Between a servo motor's flat, painted top and the plastic housing of its power lead, a seal must keep out dust and water jets (IP55), beside some oil. With zero at the housing's middle, x to the right and y rearward, its rim is 21 × 20 mm, and feet 4.3 mm square at the corners (-x, -y) and (+x, +y) hold it 1.15 mm above the motor. A rubber bush round the lead, 9.4 mm wide, stands on the seal from y = -4 to -2 and must find support there. Free of the seal stay a 4.4 mm wire hole at (1, 1.3) and an earth screw with a 5.1 mm washer at (-4.85, 2.1), whose tag reaches toward (-3, 4.2). The motor's top consists of two pieces, frame and rear bracket, and their joint, which is filled with sealant, crosses under the seal at y = 5.5. The yearly number is 60,000.

Both faces are flat, so the seal can be a flat piece, cut from nitrile sheet on a steel-rule die. Nitrile stands the oil. Sheet of 1.5 mm, held at 1.15, is squeezed by 23%, enough to close on a painted surface. The same 0.35 mm takes up a small step at the joint between frame and bracket. The sealant must fill that joint up to the surface, or water can creep along it under the rubber.

It fills the whole rim but for two corner cut-outs of 4.7 mm, which clear the feet by 0.4 mm. The screws pass through those feet, so they need no holes in the rubber.

One window serves both wires and earth screw, from x = -7.8 to 3.9 and y = -1.4 to 5.6. Two separate holes would leave a sliver of rubber between them that tears in the die. The window's front edge stays 0.6 mm behind the bush, which therefore stands on rubber over its full length. The narrowest strip to the outside is 2.7 mm. Rounded corners, 3.15 mm in the window, help the blade and keep tears from starting.

With cut-outs of 4.4 mm, and the window's left and rear edges at x = -7.5 and y = 5.4, the feet and the earth screw's washer would have only 0.1 mm of room, and the rear corner of the earth tag, which is 2.5 mm wide, 0.24 mm. A steel-rule die strays by about 0.25 mm in such rubber. Rubber caught under a foot would lift the housing, and under the earth tag it would let the earth screw work loose. So feet, washer and tag each have 0.4 mm of room. The joint between frame and bracket lies bare in the window and beside the rear foot, so its sealant must be whole there too.

CAD program (CadQuery, mm):

```python
"""Power outlet gasket. Drawn free: the block's rim squeezes it by nearly a quarter."""

import math
import cadquery as cq

POWER_BLOCK = (21, 20, 11.7)
POWER_SCREWS = ((-8.2, -7.7), (8.2, 7.7))
POWER_NOTCH = 4.5
GASKET_T = 1.5
GASKET_WINDOW = ((-7.8, -1.4), (3.9, 5.6))  # round the wires and the earth tag, with room for the die's stray


def power_corners(size, radius):
    """Squares that reach so far into the two corners where the power block's screws stand."""
    return (
        cq.Workplane("XY")
        .pushPoints([(math.copysign(POWER_BLOCK[0] / 2, x), math.copysign(POWER_BLOCK[1] / 2, y)) for x, y in POWER_SCREWS])
        .rect(2 * size, 2 * size)
        .extrude(GASKET_T)
        .edges("|Z")
        .fillet(radius)
    )


(x0, y0), (x1, y1) = GASKET_WINDOW
window = (
    cq.Workplane("XY")
    .center((x0 + x1) / 2, (y0 + y1) / 2)
    .rect(x1 - x0, y1 - y0)
    .extrude(GASKET_T)
    .edges("|Z")
    .fillet(3.15)
)

gasket = (
    cq.Workplane("XY")
    .rect(POWER_BLOCK[0], POWER_BLOCK[1])
    .extrude(GASKET_T)
    .cut(power_corners(POWER_NOTCH + 0.2, 1.5))  # 0.4 clear of the block's feet
    .edges("|Z")
    .filter(lambda e: abs(e.Center().x) > POWER_BLOCK[0] / 2 - 0.1 or abs(e.Center().y) > POWER_BLOCK[1] / 2 - 0.1)
    .fillet(0.6)
    .cut(window)
)

result = gasket
```
